In the mouth of a fire nozzle a fixed baffle turns the water outwards, and its distance from the mouth sets the flow. It screws onto a central stem, 17.5 mm across, whose shoulder is the datum; an M12 thread reaches 17 mm beyond it. The edge of the nozzle's mouth, 67 mm across, lies 17 mm ahead of the shoulder. The gap should pass 2,000 l/min at 7 bar, with a flow coefficient of 0.65. A sleeve of 80 mm bore slides forward round the baffle to gather the water into a jet, and must have a free water passage there. The nozzle works at up to 16 bar, outdoors. Yearly need: 150.

The gap comes first. At 7 bar water leaves at 37.4 m/s, so 33.3 l/s needs 33.3 / (0.65 x 37.4) = 1,370 mm². Round a 67 mm mouth that is 6.5 mm, which puts the flat water face 23.5 mm ahead of the stem's shoulder.

The rim is 68 mm across: it just covers the mouth and leaves 6 mm all round inside the sleeve for the jet. Behind it a cone grows from 18 to 44 mm, so the water is led off the stem gradually before it meets the flat.

At 16 bar the full face sees 1.6 x 3,632 = 5.8 kN. The M12 thread is blind, 19.7 mm deep, so no water leaks through the front, and the part is 30 mm long to hold it. Stainless 316 resists both the fast water and the weather. Everything is round, so it is turned from bar.

CAD program (build123d, mm):

```python
"""Baffle. z runs forward along the jet, from the monitor's elevation axis: the stem's shoulder is at z = 455, the mouth's edge at 472."""

import math
from collections import namedtuple
from build123d import *

Z = Vector(0, 0, 1)
PITCH = {2.5: 0.45, 3: 0.5, 4: 0.7, 5: 0.8, 6: 1, 8: 1.25, 10: 1.5, 12: 1.75, 16: 2}
EASE = 0.5  # lead-in chamfers
GROOVE_W = 4.15
GROOVE_DEEP = 2.5
Holes = namedtuple("Holes", "points along d depth kind thread pitch head sink", defaults=("clear", 0, 0, 0, 0))


def tapped(points, along, size, thread, through=False, pitch=None):
    """Tapped holes; blind ones are drilled three pitches deeper than the thread."""
    pitch = pitch or PITCH[size]
    return Holes(points, along, size, thread + (0 if through else 3 * pitch), "tapped through" if through else "tapped", thread, pitch)


def steps(z, *lengths):
    """One side of a turned piece as (r, z), from z on: each length is (diameter, end) or (diameter, diameter at its end, end)."""
    line = []
    for *ds, end in lengths:
        line += [p for p in ((ds[0] / 2, z), (ds[-1] / 2, end)) if not line or p != line[-1]]
        z = end
    return line


def eased(outside, inside=None, by=EASE):
    """The closed section of a turned piece, with a chamfer on each square edge."""
    line = outside + (inside or [(0, outside[0][1]), (0, outside[-1][1])])[::-1]
    section = []
    for a, p, b in zip(line[-1:] + line, line, line[1:] + line[:1]):
        u, v = Vector(*p) - Vector(*a), Vector(*b) - Vector(*p)
        if p[0] and u.normalized().cross(v.normalized()).Z > 0.99 and min(u.length, v.length) > 1.5 * by:
            section += [(round(q.X, 3), round(q.Y, 3)) for q in (Vector(*p) - u.normalized() * by, Vector(*p) + v.normalized() * by)]
        else:
            section.append(p)
    return section


NOZZLE_TIP = 475
STEM_END = NOZZLE_TIP - 20
BAFFLE_RIM = NOZZLE_TIP + 3.5  # a gap of 6.5 from the mouth's edge passes 2000 l/min at 7 bar
BAFFLE = eased(steps(STEM_END, (18, 26, 467), (26, 44, BAFFLE_RIM), (68, 483), (68, 56, 485)))  # its flat face throws a fog of 130 degrees
BAFFLE_HOLE = tapped([Vector(0, 0, STEM_END)], Z, 12, 19.7)


def spin(section, plane=Plane.XY, mode=Mode.ADD):
    """Revolves a section of (r, z) about the plane's z."""
    with BuildSketch(Plane(plane.origin, plane.x_dir, -plane.y_dir)) as sketch:
        Polygon(*section, align=None)
    revolve(sketch.sketch, Axis(plane.origin, plane.z_dir), mode=mode)


def groove_section(d, z):
    return [(d / 2 - GROOVE_DEEP, z - GROOVE_W / 2), (d / 2 + 1, z - GROOVE_W / 2), (d / 2 + 1, z + GROOVE_W / 2), (d / 2 - GROOVE_DEEP, z + GROOVE_W / 2)]


def grooves(places):
    for d, z in places:
        spin(groove_section(d, z), mode=Mode.SUBTRACT)


def tap_drill(holes):
    return round(holes.d - holes.pitch + 0.001, 1) if holes.d > 2.5 else holes.d - holes.pitch


def hole_section(h):
    r, tip = h.d / 2, math.tan(math.radians(20))
    if h.kind == "seat":
        return [(r + EASE, 0), (r, EASE), (r, h.depth), (0, h.depth)]
    if h.kind == "seal":
        return [(h.head / 2, 0), (r, h.sink), (r, h.depth), (0, h.depth)]
    if h.kind == "tapped":
        core = tap_drill(h) / 2
        return [(r, 0), (r, h.thread), (core, h.thread), (core, h.depth), (0, h.depth + core * tip)]
    if h.kind == "reamed":
        return [(r, 0), (r, h.depth), (r - 0.1, h.depth), (r - 0.1, h.depth + 1), (0, h.depth + 1 + (r - 0.1) * tip)]
    if h.kind == "reamed flat":
        return [(r, 0), (r, h.depth - EASE), (r - 0.25, h.depth - EASE), (r - 0.25, h.depth), (0, h.depth)]
    mouth = [(h.head / 2, 0), (h.head / 2, h.sink), (r, h.sink)] if h.head else [(r, 0)]
    return mouth + [(r, h.depth), (0, h.depth)]


def bore(*sets):
    """Takes the holes out of the piece."""
    for h in sets:
        face = Face(Wire.make_polygon([(r, 0, z) for r, z in [(0, 0)] + hole_section(h)]))
        tool = Solid.revolve(face, 360, Axis.Z)
        add([tool.moved(Plane(p, z_dir=h.along).location) for p in h.points], mode=Mode.SUBTRACT)


def turned(section, groove_places=(), *holes):
    with BuildPart() as piece:
        spin(section)
        grooves(groove_places)
        bore(*holes)
    return piece.part


result = turned(BAFFLE, (), BAFFLE_HOLE)
```
